This is what a user pushes in to fix a turning table top, eases to let it turn, and pulls out to lift the top off. Datum: the post's axis and the floor of the groove on which the part slides.

- It passes through a slot in the wooden post, which is 21.7 mm thick. The slot is 6.3 wide with round ends. Its upper end is 20 above the datum on the axis and sloped 6 degrees; its lower end is 5 below.
- The groove is 6.3 wide and 3 deep, in a collar 51 mm across at the top.
- Spindles circle the post as the top turns, their inner sides 55 mm from the axis. A plate lies 28 above the datum.
- Somebody leaning on the table can load it with 930 N.
- A thumb pushes it home with about 60 N. It must stay put, yet come out with less than that.
- Dark red-brown to match the table; 300 a year.

The load falls on a strip 6 mm wide across the post: 930 / (6 × 21.7) = 7 MPa. That is all mahogany bears across the grain, so the wedge is beech, good for about 10, stained to match.

Its back follows the slot's 6 degrees and is rounded to sit in the slot's round end. With a friction coefficient near 0.3 on both faces it locks itself. After a 60 N push it should come free at 60 × (0.6 − 0.1) / (0.6 + 0.1), some 43 N, still to be tested.

It is 70 mm long. The thin end stands 19 mm out of the post for a thumb to push. The thick end reaches 40 mm from the axis, so even eased by 6 mm it clears the spindles. There the taper runs out into a level head 22 mm high.

It is routed from a planed strip.

CAD program (FreeCAD, mm):

```python
"""Wedge."""

import FreeCAD as App
import Part
from FreeCAD import Vector

plate_w = 124
wedge_t, wedge_h, wedge_taper = 6, 20, 6  # its back is round to bear in a routed slot
wedge_head, wedge_tip, wedge_end_r, wedge_top = 40, 30, 4, 22  # one straight taper, steep enough for a thumb to free it, runs out into a level head


def sloped(width, height):
    """A round-backed bar whose back rises through the origin at the wedge's taper."""
    x, r = -plate_w / 2, width / 2
    back = Part.Arc(Vector(x, -r, -r), Vector(x, 0, 0), Vector(x, r, -r)).toShape()
    sides = Part.makePolygon([
        Vector(x, r, -r),
        Vector(x, r, -height),
        Vector(x, -r, -height),
        Vector(x, -r, -r),
    ])
    section = Part.Face(Part.Wire([back] + sides.Edges))
    bar = section.extrude(Vector(plate_w, 0, 0))
    return bar.rotated(Vector(0, 0, 0), Vector(0, 1, 0), -wedge_taper)


r = wedge_end_r
head_x, tip_x = wedge_head - r, r - wedge_tip  # centres of the round ends
outline = Part.Face(Part.Wire([
    Part.Arc(Vector(head_x, -r, 0), Vector(wedge_head, 0, 0), Vector(head_x, r, 0)).toShape(),
    Part.LineSegment(Vector(head_x, r, 0), Vector(tip_x, r, 0)).toShape(),
    Part.Arc(Vector(tip_x, r, 0), Vector(-wedge_tip, 0, 0), Vector(tip_x, -r, 0)).toShape(),
    Part.LineSegment(Vector(tip_x, -r, 0), Vector(head_x, -r, 0)).toShape(),
])).extrude(Vector(0, 0, wedge_top))
wedge = sloped(wedge_t, 2 * wedge_h).translated(Vector(0, 0, wedge_h)).common(outline)

result = wedge
Part.show(result)
```
